Each corner of a shuttle has a short-range radar that stands on a small shelf in front of the steel bumper beam. The radar is 22 mm deep, 66 mm wide and 55 mm high, weighs 110 g, and is turned 40° outward. Seen from its middle, the beam's flat face is 33 mm inboard and runs on 45 mm toward the near end; the beam's lower edge is 20 mm below the radar's underside. Two M6 threads, 13 mm deep, open in that underside, 20 mm either side of the middle along the radar's width. Left and right corners are mirror images. Forty a year; road shocks of 5 g, and damp.

With 110 g at 5 g the load is only 5 N, so the shelf is sized by the radar's footprint. Turned 40°, the radar covers 30 mm forward and 32 mm to each side. A flat plate reaching 30 mm forward and 38 mm to each side carries it, and ends inside the beam's 45 mm.

I laser-cut it from 3 mm S355, which welds straight to the beam along the 76 mm root edge. No fold is needed. The free corners have 10 mm radii. Bare S355 would rust in the damp, so the plate is painted black with the beam after welding.

The 40° is set by the holes: two of 6.6 mm, at 12.9 mm fore and aft and 15.3 mm to the sides of the middle. No angle has to be set at assembly. An M6 × 12 screw from below leaves 9 mm in the thread.

Since the plate is flat and its outline symmetrical, turning it over makes the other hand, and one blank serves all four corners.

The part in CadQuery (millimetres):

```python
"""Radar plate. Welded to a bumper beam's face.

The origin is below the radar's middle, at half the plate's thickness; x points away from the beam.
Drawn with z up for front left and rear right, where y points to the beam's near end; turned over for the other two corners.
"""

import math
import cadquery as cq

POST = (40, 40, 2)
HALF = POST[0] / 2
RAIL_END = 1385
ALU = 3
RADAR_AT = (1458, 375, 442)
RADAR_TURN = 40
RADAR_FEET = (0, 20)


def sin(angle):
    return math.sin(math.radians(angle))


def cos(angle):
    return math.cos(math.radians(angle))


RADAR_SCREWS = [(way * RADAR_FEET[1] * -sin(RADAR_TURN), way * RADAR_FEET[1] * cos(RADAR_TURN)) for way in (1, -1)]

root = RAIL_END + 2 * HALF - RADAR_AT[0]
plate = (
    cq.Workplane("XY", origin=(root, 0, 0))
    .box(30 - root, 2 * 38, ALU, centered=(False, True, True))
    .edges("|Z and >X")
    .fillet(10)
    .faces(">Z")
    .workplane(origin=(0, 0, 0))
    .pushPoints(RADAR_SCREWS)
    .hole(2 * 3.3)
)

result = plate
```
